Pilots of a small quadcopter sometimes add a 30 g action camera, and this part holds it on the nose of the top deck and softens the blow in a crash. It sits on the flat deck over four M2 holes at (-41.5, ±12.7) and (-21.5, ±12.7), measured from the craft's middle with x toward the tail. The room runs from x = -46.5 to the battery pad at x = -13.2. The camera's foot has two prongs that need 3 mm gaps at 5.8 mm spacing, turns on a 3 mm cross bolt near x = -30, and swings within 4.5 mm of the bolt's axis. At 10 g it pulls with 3 N. The yearly need is 300, and the shop cannot print soft plastics.

A soft part that cannot be printed has to be moulded, here in TPU. The flat sole is the parting face, everything above draws upward, and a side pin forms the 3.2 mm bolt hole.

Three prongs 2.8 mm thick at the root, at 5.8 mm pitch, leave the two 3 mm gaps. The bolt axis is only 5.5 mm above the deck, to keep the camera low. The foot's swing is cleared to 4.6 mm, which cuts into the 2 mm base between the prongs; under the bolt a 4.4 mm long slot in each gap goes right through it. The prongs are about 14 mm long at the root, with a long slope toward the nose that stiffens them fore and aft. Their outer flanks lean half a degree for release and blend into the base. The walls of the gaps lean by the same half degree, since over almost 10 mm of depth the TPU would drag on the mould's blades if they stood upright. This opens each gap from 3 mm at the sole to about 3.2 mm at the crown and thins each prong by less than 0.2 mm; the cross bolt draws the soft prongs closed on the camera's foot.

The base spreads to all four screws. Counterbores 4.2 mm wide and 0.6 mm deep seat the heads and leave 1.4 mm of TPU under them. Rounded prong edges let the camera's foot slide in.

CAD program (CadQuery, mm):

```python
"""Action camera mount."""

import math
import cadquery as cq

SOLE, PLATE_T, ARM_T, BAY_H = 2, 2, 3.5, 19.5
TOP_T = 1.5
Z_ARM = SOLE + PLATE_T
Z_MIDDLE = Z_ARM + ARM_T
Z_BAY = Z_MIDDLE + PLATE_T
Z_TOP = Z_BAY + BAY_H
Z_DECK = Z_TOP + TOP_T
M2_CLEAR = 2.2
CORNER_R = 1.5
POST_Y = 12.7
NOSE_POST = (-41.5, POST_Y)
FRONT_POST = (-21.5, POST_Y)
TOP_NOSE = [(-39.8, 5.8), (-45.6, 10.6), (-45.6, 13.6), (-42, 15.7), (-38, 15.7), (-35, 13.3), (-25.3, 13.3), (-22, 15.8)]
DRAFT = 1  # degrees between the two outer flanks, and between the two walls of a gap, half on each, for release from the mould
MOUNT_T, MOUNT_EDGE, MOUNT_SEAT_D, MOUNT_SEAT = 2, 0.6, 4.2, 0.6
MOUNT_REAR = [(-19.8, 15.7), (-17.8, 13.8), (-17.8, 10.4), (-22.6, 6)]
PRONG_T, PRONG_PITCH, PRONG_AXIS, PRONG_R, PRONG_HOLE, PRONG_SLOPE = 2.8, 5.8, (-30, 36), 4.3, 3.2, (48, 10)  # small three-prong action camera mount, 3 mm gaps, M3 bolt
PRONG_ROOM, PRONG_SLOT, PRONG_EDGE, PRONG_BLEND = 4.6, 4.4, 0.5, 1
SIDES = (-1, 1)


def pair(*points):
    """Each point on the left and on the right."""
    return [(x, side * y) for x, y in points for side in SIDES]


def symmetric(half):
    """A whole outline from its right half, listed from nose to tail."""
    return [*half, *[(x, -y) for x, y in reversed(half)]]


def contour(corners, radius, selector=None):
    """A closed outline with rounded corners, all of them or the selected ones."""
    return cq.Sketch().polygon([*corners, corners[0]]).vertices(selector).fillet(radius)


x, z = PRONG_AXIS[0], PRONG_AXIS[1] - Z_DECK
half = PRONG_PITCH + PRONG_T / 2


def crown(angle):
    """The point of the prongs' round top at an angle in degrees."""
    a = math.radians(angle)
    return x + PRONG_R * math.cos(a), z + PRONG_R * math.sin(a)


def foot_point(angle):
    """Where the tangent to the crown at an angle meets the plate."""
    px, pz = crown(angle)
    return px + (pz - MOUNT_T) * math.tan(math.radians(angle)), MOUNT_T


tail, nose = PRONG_SLOPE[1], 90 + PRONG_SLOPE[0]
foot, lean, wide = MOUNT_T, math.tan(math.radians(DRAFT / 2)), half + 2 * PRONG_BLEND
flank = [(0, wide), (foot, wide), (foot, half + (z - foot) * lean), (2 * z, half - z * lean)]
blends = cq.selectors.BoxSelector((-half - PRONG_BLEND, foot / 2, -1), (half + PRONG_BLEND, 2 * foot, 1))
flanks = (
    cq.Workplane("YZ")
    .placeSketch(contour([(y, height) for height, y in symmetric(flank)], PRONG_BLEND, blends))
    .extrude(2 * x)
)
prongs = (
    cq.Workplane("XZ")
    .moveTo(*foot_point(tail))
    .lineTo(*crown(tail))
    .threePointArc(crown((tail + nose) / 2), crown(nose))
    .lineTo(*foot_point(nose))
    .close()
    .extrude(half + PRONG_BLEND, both=True)
    .intersect(flanks)
)

# narrowest at the sole, so that the mould's blades draw upward
sole = (PRONG_PITCH - PRONG_T) / 2
top = sole + 2 * z * lean
gap = (
    cq.Workplane("YZ")
    .polyline([(-sole, 0), (sole, 0), (top, 2 * z), (-top, 2 * z)])
    .close()
    .extrude(2 * x)
)
room = (
    cq.Workplane("XZ", origin=(x, 0, z))
    .circle(PRONG_ROOM)
    .extrude(PRONG_PITCH, both=True)
    .union(cq.Workplane(origin=(x, 0, z)).box(PRONG_SLOT, 2 * PRONG_PITCH, 2 * z))
    .union(cq.Workplane(origin=(x, 0, z + PRONG_R - 2)).box(4 * PRONG_ROOM, 2 * PRONG_PITCH, 2 * PRONG_R))
)
gaps = (
    gap.translate((0, -PRONG_PITCH / 2, 0))
    .union(gap.translate((0, PRONG_PITCH / 2, 0)))
    .intersect(room)
)

mount = (
    cq.Workplane("XY")
    .placeSketch(contour(symmetric(TOP_NOSE + MOUNT_REAR), CORNER_R))
    .extrude(MOUNT_T)
    .faces(">Z")
    .edges()
    .chamfer(MOUNT_EDGE)
    .union(prongs)
    .cut(gaps)
)
mount = (
    mount.edges()
    .filter(lambda e: e.BoundingBox().zmax > z and e.BoundingBox().ylen < PRONG_EDGE)
    .fillet(PRONG_EDGE)
)
mount = mount.cut(cq.Workplane("XZ", origin=(x, 0, z)).circle(PRONG_HOLE / 2).extrude(2 * half, both=True))
mount = (
    mount.copyWorkplane(cq.Workplane("XY", origin=(0, 0, MOUNT_T)))
    .pushPoints(pair(NOSE_POST, FRONT_POST))
    .cboreHole(M2_CLEAR, MOUNT_SEAT_D, MOUNT_SEAT)
)

result = mount
```
